A prosthetic thumb's last link is bent by a cord that ends in it. Design its lower half; 200 are needed each year.

From the hinge line (x = 0, z = 0), x runs to the tip and z to the nail side. The flexible hinge strip is 7 × 1 mm with its underside at z = 0. It reaches x = 9.4 and has ribs below, 1 mm wide and 1.1 deep, at x = 0, 5 and 8.7. A cover sits on top, from z = 1 as far as x = 10 and then falling at 8°. The whole tip is 34 mm long, 20.5 wide at the joint and 16.1 near its end.

The link behind has round seats of 2.25 mm radius on the hinge line, from 3.7 mm to 6.5 mm each side, and an underside bevelled 22.5°. The joint must stop at 45°. Two 0.7 mm cords cross the hinge at z = -3 and pull 97 N together. They are tied last, and retied in service, with the cover on. A rubber pad with a key of 2 × 5 × 1.2 mm covers the last 15 mm of the pulp side.

The cord's end is the real task: it must hold 97 N and be reached from the pulp side with the cover on. I print the piece in PA12 powder, as the pocket, channel and seats would need several tool directions otherwise.

The cords enter by a channel 2 mm wide, over a lip of 3 mm radius so they never lie on an edge. They are wound in figures of eight round two 3.6 mm bollards in a pocket open to the pulp side. A broad-headed screw in each bollard squeezes the turns. The screws need depth, so a boss rises 2.6 mm above the joint face behind them.

The underside is bevelled 22.5° like its neighbour's, so the two faces meet at 45° and are the stop. Cheeks of 2 mm radius take the cord's thrust, which spares the strip. Slots for the ribs at x = 5 and 8.7 key the strip in, and the rib on the hinge line hangs free in a notch 2.5 mm deep. Lugs that rise to z = 3 locate the cover, which one more screw holds.

For the pad there is a flat at 18° to the sloping joint face, with a pocket 0.1 mm larger than its key all round.

The part in build123d (millimetres):

```python
"""Thumb tip."""

import math
from bisect import bisect
from functools import cache
from build123d import *

PLAY = 0.25  # between printed faces
SMALL_PILOT = 1.7
SMALL_RECESS = 4.6
PROXIMALS = {"index": (37, 17.3, 0.1, 9.8, 8.9), "long": (37, 18.5, 0.8, 10.3, 9), "little": (27, 15.2, 0.2, 9.2, 8.7), "thumb": (27, 20, 0.8, 10.3, 9)}
DISTALS = {"index": (33.6, 17, 15.8, 15, 13.2, 13.2), "long": (41, 19, 17.2, 16.4, 14.6, 14), "little": (31.3, 15, 13.6, 13.6, 10.6, 10.6), "thumb": (34, 20.5, 18.7, 16.4, 16.1, 14)}
FINGER_BELLY, FINGER_FULL = 9, 2.4
JOINT_GAP, NOSE, BEVEL_GAP = 0.4, 2.5, 0.3  # each from the hinge line
LINK_EDGE_R = 0.7
SWELLS, WAIST_AT, SWELL_AT, SWELL_W = {"index": 0.01, "long": 0.06}, 0.2, 0.47, 0.13  # a waist ahead of the middle joint, then the last knuckle: shares of a tip's girth and length
BENDS, CURLS = {"index": 28, "long": 24, "little": 22, "thumb": 8}, {"index": -14}  # each tip bends toward the palm, and that of the index toward the middle finger too
BEND_X, TIP_MIDDLE, TIP_ROUND, TIP_WAIST = 10, 0.6, 8, 14
TIP_SCREW_BACK, TIP_SCREW_SEAT = {"index": 16, "long": 17.4, "little": 13.2, "thumb": 14.3}, 2.6
FINGER_RANGE, THUMB_RANGE, THUMB_TIP_RANGE = 90, 60, 45
LIGAMENT_T, LIGAMENT_W, LIGAMENT_END = 1, 7, 9.4
RIBS, RIB_W, RIB_H = (5, 8.7), 1, 1.1
PARTING = LIGAMENT_T  # the hinge line lies in the ligament's underside, so the ligament keeps its length as it bends
CHEEK_R, CHEEK_Y = 2, (LIGAMENT_W / 2 + 0.2, 6.3)  # round cheeks beside the ligament take the tendon's thrust
EAR_X, EAR_Y, EAR_H = (4.2, 8.2), (CHEEK_Y[0], 5.7), 3
TENDON_D, TENDON_DROPS = 0.7, (6, 3)  # twice the arm at the knuckle: it leads, and a pinch presses the middle joint on its backstops
CHANNEL_W, CHANNEL_ROOF, LIP_R = 2, 1, 3
CLAMP_S, CLAMP_Y, CLAMP_FACE, CLAMP_H = 3.8, 3.1, -3.4, 2.6  # on the bent part of the tip
BOLLARD_D, BOLLARD_H, CLAMP_HEAD_D = 3.6, 1.2, 6  # two turns of tendon are squeezed to the bollard's height
TIP_PADS = {"index": (5.4, 15), "long": (6.2, 17), "little": (5.4, 15), "thumb": (6.6, 18)}  # how far its rear edge lies under the joint face, and its slope
TIP_PAD_BACK, TIP_PAD_KEY = 15, (9, 2, 5, 1.2)  # the key's place, length, width, height
FLAT = (Align.CENTER, Align.CENTER, Align.MIN)
CUT = Mode.SUBTRACT
sin, cos, tan = (lambda angle, f=f: f(math.radians(angle)) for f in (math.sin, math.cos, math.tan))
TIPS = {kind: Pos(BEND_X, 0, PARTING) * Rot(0, bend, 0) for kind, bend in BENDS.items()}


def slab(xs, ys, zs, mode=Mode.ADD):
    """A block between limits, at the current locations."""
    with Locations((sum(xs) / 2, sum(ys) / 2, sum(zs) / 2)):
        Box(abs(xs[1] - xs[0]), abs(ys[1] - ys[0]), abs(zs[1] - zs[0]), mode=mode)


def post(d, z0, z1, mode=Mode.ADD):
    """A cylinder on the local Z axis."""
    with Locations((0, 0, min(z0, z1))):
        Cylinder(d / 2, abs(z1 - z0), align=FLAT, mode=mode)


def bore(d, z0, z1):
    post(d, z0, z1, CUT)


def across(width):
    return -width / 2, width / 2


def outline(plane, points):
    with BuildSketch(plane) as sketch:
        with BuildLine():
            Polyline(*points, close=True)
        make_face()
    return sketch.sketch


def rounded(place, length, width, radius):
    with BuildSketch(Plane(place)) as sketch:
        RectangleRounded(length, width, radius)
    return sketch.sketch


def steps(a, b, count):
    return [a + (b - a) * k / count for k in range(count + 1)]


def row_at(rows, x):
    """The sizes at x, on curves that pass through the rows and never overshoot them."""
    k = min(max(bisect([r[0] for r in rows], x) - 1, 0), len(rows) - 2)
    rate = lambda i, c: (rows[i + 1][c] - rows[i][c]) / (rows[i + 1][0] - rows[i][0])

    def slope(i, c):
        p, q = rate(max(i - 1, 0), c), rate(min(i, len(rows) - 2), c)
        return 2 * p * q / (p + q) if p * q > 0 else 0

    h = rows[k + 1][0] - rows[k][0]
    t = (x - rows[k][0]) / h
    return [(1 + 2 * t) * (1 - t) ** 2 * rows[k][c] + t * (1 - t) ** 2 * h * slope(k, c) + t * t * (3 - 2 * t) * rows[k + 1][c] + t * t * (t - 1) * h * slope(k + 1, c) for c in range(1, len(rows[0]))]


def oval(angle, a, b, full):
    """Radius of an oval with the half axes a and b; full is 2 for an ellipse, 6 for nearly a box."""
    return (abs(cos(angle) / a) ** full + abs(sin(angle) / b) ** full) ** (-1 / full)


def skin(point, stations, count, start, wall=0.0):
    """A loft through closed sections across X; with a wall, the room inside it."""
    sections = []
    for x in stations:
        ring = []
        for angle in steps(start, start + 360, count)[:-1]:
            p = point(x, angle)
            if wall:
                out = (point(x, angle + 0.5) - point(x, angle - 0.5)).cross(Vector(1, 0, 0)).normalized()
                p -= out * wall * math.hypot(1, out.dot(point(x + 0.5, angle) - point(x - 0.5, angle)))
            ring.append(p)
        sections.append(Wire([Edge.make_spline(ring, periodic=True, parameters=list(range(count + 1)))]))
    return Solid.make_loft(sections)


def finger_point(rows, x, angle, size=1.0):
    half, z0, z1 = row_at(rows, x)
    r = size * oval(angle, 1, 1, FINGER_FULL)
    return Vector(x, r * cos(angle) * half, (z0 + z1) / 2 + r * sin(angle) * (z1 - z0) / 2)


@cache
def distal_skin(kind):
    length, width, waist_w, waist_h, end_w, end_h = DISTALS[kind]
    middle = lambda x: TIP_MIDDLE - (x - BEND_X) * tan(BENDS[kind])
    waist, top = length - TIP_WAIST, PROXIMALS[kind][4]
    rows = [(0, width / 2, 0.6 - top, top + 0.4), (8, width / 2 - 0.1, 0.4 - top, top - 0.2), *[(x, w / 2, middle(x) - h / 2, middle(x) + h / 2) for x, w, h in ((waist, waist_w, waist_h), (length, end_w, end_h))]]
    closing = lambda x: math.sqrt(1 - (max(x - length + TIP_ROUND, 0) / TIP_ROUND) ** 2)
    bell = lambda x, share: math.exp(-(((x / length - share) / SWELL_W) ** 2))
    swell = lambda x: 1 + SWELLS.get(kind, 0) * (bell(x, SWELL_AT) - bell(x, WAIST_AT))
    curl = [(0, 0), (BEND_X, 0), *[tuple((tip_end(kind) * Pos(-back, 0, 0)).position)[:2] for back in (TIP_WAIST, 0)]]
    stations = steps(JOINT_GAP, length - TIP_ROUND, 9) + [length - TIP_ROUND * (1 - sin(a)) for a in steps(0, 84, 5)[1:]]
    link = skin(lambda x, a: finger_point(rows, x, a, swell(x) * closing(x)) + Vector(0, *row_at(curl, x), 0), stations, 16, -90)
    return link.fillet(LINK_EDGE_R, link.faces().sort_by(Axis.X)[0].edges())


def tip_length(kind):
    return (DISTALS[kind][0] - BEND_X) / cos(BENDS[kind])


def tip_end(kind):
    """The end of a digit, on its bent joint face."""
    return TIPS[kind] * Pos(CLAMP_S, 0, 0) * Rot(0, 0, CURLS.get(kind, 0)) * Pos(tip_length(kind) - CLAMP_S, 0, 0)


def folds(kind):
    """The two joints of a digit: how far each folds, the tendon's drop there, and the bevel's gap. The thumb's bevels meet as its stops."""
    return list(zip((THUMB_RANGE, THUMB_TIP_RANGE), TENDON_DROPS, (0, 0))) if kind == "thumb" else [(FINGER_RANGE, drop, BEVEL_GAP) for drop in TENDON_DROPS]


def bevel(place, fold, depth, ys):
    """Room for the next link to fold, and for the ligament to bend, at an end whose +X leads into the piece."""
    swing, _, gap = fold
    foot = gap + depth * tan(swing / 2)
    extrude(place * outline(Plane.XZ.offset(-ys[1]), [(-30, 0), (gap, 0), (foot, -depth), (foot, -30), (-30, -30)]), ys[1] - ys[0], dir=(place * Rot(90, 0, 0)).z_axis.direction, mode=CUT)
    with Locations(place):
        slab((-1, NOSE), across(2 * CHEEK_Y[0]), (-NOSE, PARTING + 1), CUT)


def cheeks():
    with Locations(Rot(90, 0, 0), Rot(-90, 0, 0)):
        post(2 * CHEEK_R, *CHEEK_Y)


def lip_x(fold):
    """Where the channel's floor starts to curve down; it meets the bevel square, so the tendon never lies on an edge."""
    swing, drop, gap = fold
    return gap + (drop + TENDON_D / 2 + LIP_R * (1 - cos(swing / 2))) * tan(swing / 2) + LIP_R * sin(swing / 2)


def mouth(fold):
    """The channel's floor and roof at one end of a link, from the outside inward."""
    swing, drop, _ = fold
    x, z = lip_x(fold) - LIP_R * tan(swing / 4), -drop - TENDON_D / 2
    return [(x - 5 * cos(swing / 2), z - 5 * sin(swing / 2)), (x, z)], [(x - 5, CHANNEL_ROOF - drop), (x, CHANNEL_ROOF - drop)]


def channel(place, fold, floor_on, roof_on, width=CHANNEL_W):
    floor, roof = mouth(fold)
    with BuildSketch(Plane(place * Rot(90, 0, 0))) as side:
        with BuildLine():
            FilletPolyline(*floor, *floor_on, radius=LIP_R)
            Polyline(floor[0], *roof, *roof_on, floor_on[-1])
        make_face()
    extrude(side.sketch, width / 2, both=True, mode=CUT)


def level_channel(place, fold, end, width=CHANNEL_W):
    channel(place, fold, [(end, -fold[1] - TENDON_D / 2)], [(end, CHANNEL_ROOF - fold[1])], width)


def ligament_seat(places, reach, ribs):
    with Locations(*places):
        slab((-1, reach), across(2 * CHEEK_Y[0]), (0, PARTING + 0.5), CUT)
        with Locations(*[(x, 0) for x in ribs]):
            slab(across(RIB_W + 0.3), across(2 * CHEEK_Y[0]), (-RIB_H - 0.1, 0.5), CUT)


def ears(places):
    """Lugs beside the ligament that locate the top cover."""
    side = [(EAR_X[0], 0), (EAR_X[0], EAR_H - 1), (EAR_X[0] + 1, EAR_H), (EAR_X[1] - 0.5, EAR_H), (EAR_X[1], EAR_H - 0.5), (EAR_X[1], 0)]
    extrude([(place * outline(Plane.XZ.offset(way * sum(EAR_Y) / 2), side)).face() for place in places for way in (1, -1)], (EAR_Y[1] - EAR_Y[0]) / 2, both=True)


def tip_cover_side(kind):
    """All that lies above the bent joint face."""
    end = DISTALS[kind][0] + 2
    return outline(Plane.XZ, [(-1, PARTING), (BEND_X, PARTING), (end, PARTING - (end - BEND_X) * tan(BENDS[kind])), (end, 20), (-1, 20)])


def tip_screw_place(kind):
    return tip_end(kind) * Pos(-TIP_SCREW_BACK[kind], 0, 0)


def tip_pad_place(kind):
    """The pad's flat back, from its rear edge; it rises to the end of the digit."""
    drop, slope = TIP_PADS[kind]
    return tip_end(kind) * Pos(-TIP_PAD_BACK, 0, -drop) * Rot(0, -slope, 0)


def tip_pad_key(more, mode):
    x, length, width, height = TIP_PAD_KEY
    slab((x - length / 2 - more, x + length / 2 + more), across(width + 2 * more), (-0.5, height + more), mode)


def clamp_outline(kind, z, width=SMALL_RECESS):
    return rounded(TIPS[kind] * Pos(CLAMP_S, 0, z), width, 2 * CLAMP_Y + width, width / 2 - 0.2)


kind = "thumb"

fold = folds(kind)[1]
with BuildPart() as phalanx:
    add(distal_skin(kind))
    extrude(tip_cover_side(kind), 15, both=True, mode=CUT)
    bevel(Location(), fold, FINGER_BELLY + 2, across(30))
    ligament_seat([Location()], LIGAMENT_END + 0.2, RIBS)
    cheeks()
    ears([Location()])
    # the tendon is belayed on two bollards, in a pocket open to the palm side, so it is set and reset on the finished hand
    extrude(clamp_outline(kind, -1), CLAMP_H + 1)
    extrude(clamp_outline(kind, CLAMP_FACE, CLAMP_HEAD_D + 2 * PLAY), -9, mode=CUT)
    if kind == "little":  # too slim for side walls
        extrude(rounded(TIPS[kind] * Pos(CLAMP_S, 0, CLAMP_FACE), SMALL_RECESS, 20, 1), -9, mode=CUT)
    level_channel(Location(), fold, BEND_X + 1.5)
    with Locations(TIPS[kind]):
        with Locations((CLAMP_S, CLAMP_Y), (CLAMP_S, -CLAMP_Y)):
            post(BOLLARD_D, CLAMP_FACE - BOLLARD_H, CLAMP_FACE + 1)
            bore(SMALL_PILOT, CLAMP_FACE - BOLLARD_H, CLAMP_H)
    with Locations(tip_screw_place(kind)):
        bore(SMALL_PILOT, TIP_SCREW_SEAT - 7.1, 1)
    with Locations(tip_pad_place(kind)):
        slab((0, 25), across(30), (-15, 0), CUT)
        tip_pad_key(0.1, CUT)

result = phalanx.part
```
